Under the intermediate gear of a robot's swivel drive sits a small support that you are to design. Take the underside of the gear's lower bearing as zero and count downward.

The bearing's inner ring, 17 mm bore, rests on your part. A pin of 16.99 mm comes through it, tapers from 4 mm on to 12 mm across and ends at 9 mm. The housing has a 22 mm reamed bore from 3 to 29 mm, with a tapered mouth at the bottom. An M8 cap screw with a 1 mm copper ring under its 8 mm head comes up from below into the pin, and its head must not stand out of the mouth. It clamps the stack with 15 kN.

The gear room above is full of oil and the space below must stay dry. The part is pushed in from below. Sideways the pin brings less than 1.9 kN. We need 1,500 a year.

From the bearing to the mouth there are 29 mm. The screw head and its ring take 9, so the bush is 20 mm long and the head ends flush.

It is turned from C45 bar and slides in the reamed bore at 21.98 mm. The upper half is bored 17.05 mm, 10 deep, which guides the pin down to 4 mm, where its taper begins, and leaves 1 mm under its end, so that the clamp closes on the bearing. Below the broken edge 3.5 mm of guide remain, on which the sideways load presses with 1,900/(17 × 3.5) = 32 MPa, little for C45. The lower half has a 9 mm hole for the screw.

The O-ring groove, 18.8 mm across, lies in the lower half, where 4.9 mm of wall remains behind it. Round the socket it would leave only 0.9 mm. It presses a 2 mm cord to 1.6 mm.

The clamp load passes through the top rim. With its edges broken, that is a ring from 18.05 to 20.98 mm, or 90 mm²: 15,000/90 = 167 MPa, which C45 bears.

The part in CadQuery (millimetres):

```python
"""Idler bush. z = 0 is its lower face, 20 mm below the bearing's underside, and z points up."""

import cadquery as cq

BREAK = 0.5
outside, length = 21.98, 20
bore, bore_top = 9, 10
seat = 17.05
groove, groove_z0, groove_z1 = 18.8, 4, 6.7

piece = (
    cq.Workplane("XY")
    .circle(outside / 2)
    .extrude(length)
    .faces(">Z")
    .workplane()
    .cboreHole(bore, seat, length - bore_top)
)

# square edges broken
piece = piece.faces("<Z or >Z").edges().chamfer(BREAK)
piece = (
    piece.edges("%CIRCLE")
    .edges(cq.selectors.RadiusNthSelector(0))
    .edges(">Z")
    .chamfer(BREAK)
)

ring = (
    cq.Workplane("XY", origin=(0, 0, groove_z0))
    .circle(outside / 2 + 1)
    .circle(groove / 2)
    .extrude(groove_z1 - groove_z0)
)

result = piece.cut(ring)
```
